A plastic brush ring, 510 mm outside and 320 mm inside, has to be carried from a central hub. This part spans the distance.

The hub has a flange 76 mm across with a spigot of 29.7 mm, 3.5 mm long, that must not stick out below. Its four M6 threads lie on a 56 mm circle, at 0, 90, 180 and 270°. The ring hangs under the part on eight M6 sleeve nuts at a radius of 209 mm, 5° to either side of the same four directions.

The drive gives up to 16.1 N m. The worst load is a brush that touches at one point of its edge: 100 N upwards, 250 mm from the axis. Water and detergent run over it. Keep it light; two people carry the machine.

The fixings lie in four pairs, so four arms are enough, and the rest of a full disc would be dead weight. The cross is laser-cut flat from 6061-T6 and anodised.

An arm has to take the edge load alone. From the hub's rim to the load is 212 mm, so 100 N gives 21.2 N m. An arm 54 mm wide and 4 mm thick has 144 mm³, hence 147 MPa against a yield of about 276. At 3 mm it would be 262 MPa, with hardly any margin left. Four millimetres also hides the 3.5 mm spigot.

The two screws of a pair are 36 mm apart, which leaves nearly 9 mm from each centre to the arm's side. The arms reach to 224 mm, about 16 mm past the screws. The inner corners have a radius of 12 mm, where the bending is greatest. All screw holes are 6.6 mm, and the centre hole is 30 mm.

CAD program (OpenSCAD, mm):

```openscad
// Spoke cross.

$fn = 96;

INSERT_R = 209;  // two sleeve nuts under each spoke take the places of two tufts
INSERT_ANGLE = 5;
SPOKES = 4;
SPOKE_W = 54;
SPOKE_REACH = 224;
SPOKE_T = 4;
HUB_SPIGOT_D = 30;
HUB_PCD = 56;
CLEAR_6 = 6.6;  // clearance holes
eps = 0.01;

module hole(d) {
    translate([0, 0, -eps])
        cylinder(d = d, h = SPOKE_T + 2 * eps);
}

module spoke_outline() {
    offset(r = 4) offset(delta = -4)
        offset(r = -12) offset(delta = 12) {
            square([2 * SPOKE_REACH, SPOKE_W], center = true);
            square([SPOKE_W, 2 * SPOKE_REACH], center = true);
        }
}

difference() {
    linear_extrude(SPOKE_T)
        spoke_outline();
    hole(HUB_SPIGOT_D);
    for (k = [0 : SPOKES - 1])
        rotate(360 / SPOKES * k) {
            translate([HUB_PCD / 2, 0, 0])
                hole(CLEAR_6);
            for (side = [-1, 1])
                rotate(side * INSERT_ANGLE)
                    translate([INSERT_R, 0, 0])
                        hole(CLEAR_6);
        }
}
```
